- Reaches in from a satellite's skin, screws into a hidden safety pin and draws it out. It also carries the "remove before flight" tag.
- Datum: outer face of the skin, z = 0; inward is negative.
- Pin: flush face at z = -23.5, 5 mm across, M2.5 thread 5.2 mm deep.
- Guide tube: 5.4 mm bore from z = 0 to -20.
- The joint must tighten on the pin, not on the skin.
- The tag hangs on a wire of 1 mm.
- Turned and pulled by fingers, up to 20 N.
- Ground use only, so outside the skin there is no height limit.
- Two per year.

One turned piece of stainless 303 does the whole job: stud, shank and head.

The shank is 5 mm, the same as the pin's head, so both slide through the guide as one rod. It is 24.2 mm long against a depth of 23.5. At these sizes the shoulder meets the pin while the head is still 0.7 mm off the skin, and the thread tightens where it should. A gap of 0.2 mm would be too small: the general tolerance of ISO 2768-m lets the shank alone come out 0.2 mm short, and the places of skin and pin vary too, so the head could land first. The gap of 0.7 mm leaves 0.5 mm for those places; outside the skin there is room for it.

The M2.5 stud is 4.5 mm long. Its first 1.1 mm is relieved to 1.9 mm, so the thread runs out before the shoulder and the faces close. That neck is the weakest section. The pull gives it only 20 N / 2.84 mm² = 7 MPa, but turning gives more. 20 N at the head's rim is 20 × 4 = 80 N·mm, a shear of 16 × 80 / (π × 1.9³) = 59 MPa, and it tightens the thread with about 80 / (0.2 × 2.5) = 160 N, or 56 MPa. Together that is √(56² + 3 × 59²) = 117 MPa, about half of what 303 bears before it yields.

The head is 8 mm across and 3.2 mm high. Its underside slopes for 1.2 mm, so fingernails get behind it. A 1.2 mm cross hole takes the tag's wire.

The model, in FreeCAD:

```python
"""Pin puller. Screws into the safety pin through the guide tube, and carries its tag; the pin can only be drawn with it.
z = 0 is the head's underside, which stands 0.7 outside the skin's outer face when the joint is tight."""

import FreeCAD as App
import Part
from FreeCAD import Vector

LEAD_IN = 0.5
SKIN = 49  # from the satellite's long axis to the seat of its skin
PULL_HEAD = 8
PULL_HEAD_T = 3.2
PULL_GRIP = 1.2
TAG_HOLE = 1.2
TAG_Z = 1.8
STRIP_T = 1.5
SAFETY_HEAD = 5
PULLER_THREAD, PULLER_STUD, PULLER_RELIEF, PULLER_NECK, PULLER_OFF = 2.5, 4.5, 1.1, 1.9, 0.7
ARMING_FLATS = 54


def turned(corners):
    """A solid of revolution about z from corners (radius, z)."""
    points = [Vector(0, radius, z) for radius, z in corners]
    profile = Part.Face(Part.makePolygon(points + points[:1]))
    return profile.revolve(Vector(0, 0, 0), Vector(0, 0, 1), 360)


def tagged_pin(shank):
    """A shank's profile under a head, whose cross hole takes the wire of a remove-before-flight tag."""
    pin = turned([*shank, (PULL_HEAD / 2 - PULL_GRIP, 0), (PULL_HEAD / 2, PULL_GRIP), (PULL_HEAD / 2, PULL_HEAD_T), (0, PULL_HEAD_T)])
    hole = Part.makeCylinder(TAG_HOLE / 2, 2 * PULL_HEAD, Vector(-PULL_HEAD, 0, TAG_Z), Vector(1, 0, 0))
    return pin.cut(hole)


PULLER_LENGTH = SKIN + STRIP_T + PULLER_OFF - ARMING_FLATS / 2

r, stud, neck = SAFETY_HEAD / 2, PULLER_THREAD / 2, PULLER_NECK / 2
shoulder, tip = -PULLER_LENGTH, -PULLER_LENGTH - PULLER_STUD

result = tagged_pin([(0, tip), (neck, tip), (stud, tip + stud - neck), (stud, shoulder - PULLER_RELIEF), (neck, shoulder - PULLER_RELIEF), (neck, shoulder),
                     (r - LEAD_IN, shoulder), (r, shoulder + LEAD_IN), (r, 0)])
Part.show(result)
```
